We need the right front upright of a heated cabinet with two doors. Datum: its outer front edge at the foot; x runs inward, y back, z up.

- Height 1,610 mm. The door opening starts at x = 55.5.
- The 1.5 mm outer skin lies flush with x = 0 and starts at y = 4. The liner's outer face is at x = 26.5, from y = 25 back, with 4 mm rivets at y = 38, z = 39, 359, 679, 999, 1,319 and 1,539.
- Cross rails 25 mm deep are welded to the opening side.
- M5 screws at x = 27.5 hold hinges at z = 234, 264, 294, 776, 806 and 836, or strikes at z = 490 and 542. The second door repeats these 704 mm higher.
- 4 mm rivets hold the cap at (x, z) = (12.5, 1,602), (12.5, 1,578) and (44.5, 1,595), and the foot at (12.5, 11).

Each door pulls its upper hinge with 27 N and its strike with 130 N. The liner reaches 90 °C. Quantity: 2,500 a year.

One piece has to close the corner, locate two skins and hold screws that are undone whenever the doors change sides. Folded sheet would give the M5 threads only a turn or two, so I choose a 6063-T6 extrusion, sawn, then drilled and tapped in a jig.

The section is a 55.5 x 25 mm box with a 4 mm face and 2.5 mm walls elsewhere. Behind the screw line a 12 mm wide rib thickens the face to 8 mm, which gives ten turns of M5. The rivets pass through the plain 4 mm face on either side of it.

A 1.5 mm rebate behind the face takes the outer skin flush. A 2.5 mm fin runs back to y = 48 and puts its inner side against the liner at x = 26.5, with room for the rivets at y = 38. The two front corners are rounded to 1.5 mm for hands and cloths.

The model, in FreeCAD:

```python
"""Right jamb. The origin is the brief's datum, but x runs outward here, so the part lies at negative x."""

import FreeCAD as App
import Part
from FreeCAD import Vector

SHEET = 1.52
PLATE = 3.04
RIVET_HOLE = 4.1
WIDTH, HEIGHT = 655, 1775
HALF = WIDTH / 2
SIDE_WOOL = 25
WALL_TOP = HEIGHT - 3.6
LINER_X = HALF - SIDE_WOOL - 2 * SHEET
CASTER_H = 155
DECK = CASTER_H + 2 * PLATE
OPENING = 544
JAMB_W, JAMB_D, JAMB_FACE, JAMB_RIB, FIN_END, FRAME_WALL = HALF - OPENING / 2, 25, 4, 8, 48, 2.5
FIN_X = HALF - LINER_X - SHEET
SCREW_X = 300
CORNER_X = 315
CAP_RIVET_Z = HEIGHT - 36
CAP_FRONT_RIVETS = [(CORNER_X, HEIGHT - 12), (CORNER_X, CAP_RIVET_Z), (283, HEIGHT - 19)]
FOOT_RIVET_Z = DECK + 11
LINER_RIVET_ZS = [200 + 320 * k for k in range(5)] + [1700]
LINER_RIVET_Y = 38
DOOR_H = 692
DOOR_GAP = 12
DOOR_ZS = (350 + DOOR_H + DOOR_GAP, 350)  # lower edges of the upper and the lower door
HINGE_SCREW_PITCH = 30
HINGE_FROM_END = 75
HINGE_ZS = (HINGE_FROM_END, DOOR_H - HINGE_FROM_END)
HINGE_SCREW_ZS = [z + k * HINGE_SCREW_PITCH for z in HINGE_ZS for k in (-1, 0, 1)]
LATCH_Z = 309
LATCH_SCREW_YS = (22, 86)
STRIKE_SCREW_YS = (26, 78)
RIGHT_LATCH_Z = DOOR_H - LATCH_Z - sum(LATCH_SCREW_YS)  # on the right when the door is turned over


def holes(normal, points, d, deep=6):
    """Cutters for holes in a wall that lies across the normal."""
    return [Part.makeCylinder(d / 2, 2 * deep, p - normal * deep, normal) for p in points]


def jamb_holes():
    """The screw and the rivet holes in a jamb's face and the rivet holes in its fin, from its outer foot."""
    zs = HINGE_SCREW_ZS + [RIGHT_LATCH_Z + y for y in STRIKE_SCREW_YS]
    screws = [(SCREW_X, door + z) for door in DOOR_ZS for z in zs]
    rivets = CAP_FRONT_RIVETS + [(CORNER_X, FOOT_RIVET_Z)]
    face = [[Vector(x - HALF, 0, z - DECK) for x, z in points] for points in (screws, rivets)]
    return *face, [Vector(-FIN_X, LINER_RIVET_Y, z - DECK) for z in LINER_RIVET_ZS]


def prism(points, height):
    """An upright prism on an outline whose x runs inward."""
    wire = Part.makePolygon([Vector(-x, y, 0) for x, y in points + points[:1]])
    return Part.Face(wire).extrude(Vector(0, 0, height))


def jamb_body(height):
    """A box with a rebate for the skin, a fin for the liner and a rib for the threads."""
    rib, w = HALF - SCREW_X, FRAME_WALL
    outline = [(0, 0), (JAMB_W, 0), (JAMB_W, JAMB_D), (FIN_X, JAMB_D), (FIN_X, FIN_END), (FIN_X - w, FIN_END),
               (FIN_X - w, JAMB_D), (SHEET, JAMB_D), (SHEET, JAMB_FACE), (0, JAMB_FACE)]
    void = [(SHEET + w, JAMB_FACE), (rib - 6, JAMB_FACE), (rib - 6, JAMB_RIB), (rib + 6, JAMB_RIB), (rib + 6, JAMB_FACE),
            (JAMB_W - w, JAMB_FACE), (JAMB_W - w, JAMB_D - w), (SHEET + w, JAMB_D - w)]
    body = prism(outline, height)
    front = [e for e in body.Edges
             if abs(e.tangentAt(e.FirstParameter).z) > 0.9 and abs(e.CenterOfMass.y) < 0.001]
    return body.makeFillet(1.5, front).cut(prism(void, height))


screws, rivets, fin_rivets = jamb_holes()
cutters = (
    holes(Vector(0, 1, 0), screws, 5, JAMB_RIB)  # M5
    + holes(Vector(0, 1, 0), rivets, RIVET_HOLE)
    + holes(Vector(1, 0, 0), fin_rivets, RIVET_HOLE)
)
result = jamb_body(WALL_TOP - DECK).cut(cutters)
Part.show(result)
```
